This pipe leads a small diesel's exhaust from the particulate filter out through the machine's right side cover.

Datum: the centre of the filter's outlet face, with z aft and x to the right. Everything is at one height.

- At the filter it ends in a bolted flange, 6 mm thick, whose bore is made to suit the pipe. The two bolts are 39 mm to each side of the centre.
- The cover has a 69 mm hole centred at z 168. Its outer face is at x 184, and the gas must leave clear of it.
- The engine rocks on its mounts, which can move the pipe by about 8 mm at the cover; the cover does not move.
- A frame hoop stands at z 223.
- Gas: about 90 litres a second at 400 °C.
- Rain, washing and vibration.
- One per machine, 250 a year.

Heat, condensate and rain would soon take paint off a mild steel pipe, so this one is stainless 304 and stays bare.

A 45 × 1.5 mm tube has a 42 mm bore: 0.09 m³/s / 1,385 mm² is about 65 m/s. It also leaves a 12 mm gap all round in the cover's hole, more than the 8 mm that the pipe can move there.

The route needs one right-angle turn. I bend it over a mandrel at a 90 mm radius, twice the diameter, so the thin wall neither wrinkles nor flattens. That leaves 78 mm of straight tube at the flange, room for the weld and the bolts, and 130 mm at the outlet. The mouth ends at x 220, 36 mm outside the cover. The pipe's rear side is at z 190, about 32 mm from the hoop.

CAD program (build123d, mm):

```python
"""Tail pipe."""

import math
from functools import cache
from build123d import *

CUT = Mode.SUBTRACT
TAIL_LEGS = (168, 220)
TAIL_PIPE = (45, 1.5, 90)


def line(points, closed=False):
    """A line through corners (u, v), or (u, v, radius) where they are rounded."""
    spots, turns = [Vector(*p[:2]) for p in points], []
    for k, (corner, p) in enumerate(zip(spots, points)):
        if len(p) < 3 or not p[2]:
            turns.append([corner])
            continue
        back, on = (spots[k - 1] - corner).normalized(), (spots[(k + 1) % len(spots)] - corner).normalized()
        half = math.radians(back.get_angle(on)) / 2
        reach, sag = p[2] / math.tan(half), p[2] / math.sin(half) - p[2]
        turns.append([corner + back * reach, corner + (back + on).normalized() * sag, corner + on * reach])
    edges = []
    for k, turn in enumerate(turns):
        following = turns[(k + 1) % len(turns)][0]
        if len(turn) == 3:
            edges.append(Edge.make_three_point_arc(*turn))
        if (closed or k + 1 < len(turns)) and (following - turn[-1]).length > 1e-6:
            edges.append(Edge.make_line(turn[-1], following))
    return Wire(edges)


def holes(diameter, *places):
    """Round holes in the sketch at hand."""
    with Locations(*places):
        Circle(diameter / 2, mode=CUT)


@cache
def make_tail_pipe():
    """Leaves through the right cover; z runs aft from its flange and x to the right."""
    pipe, wall, radius = TAIL_PIPE
    with BuildPart() as tube:
        with BuildSketch():
            Circle(pipe / 2)
            holes(pipe - 2 * wall, (0, 0))
        sweep(path=Plane.XZ * line([(0, 0), (0, TAIL_LEGS[0], radius), TAIL_LEGS[::-1]]))
    return tube.part


result = make_tail_pipe()
```
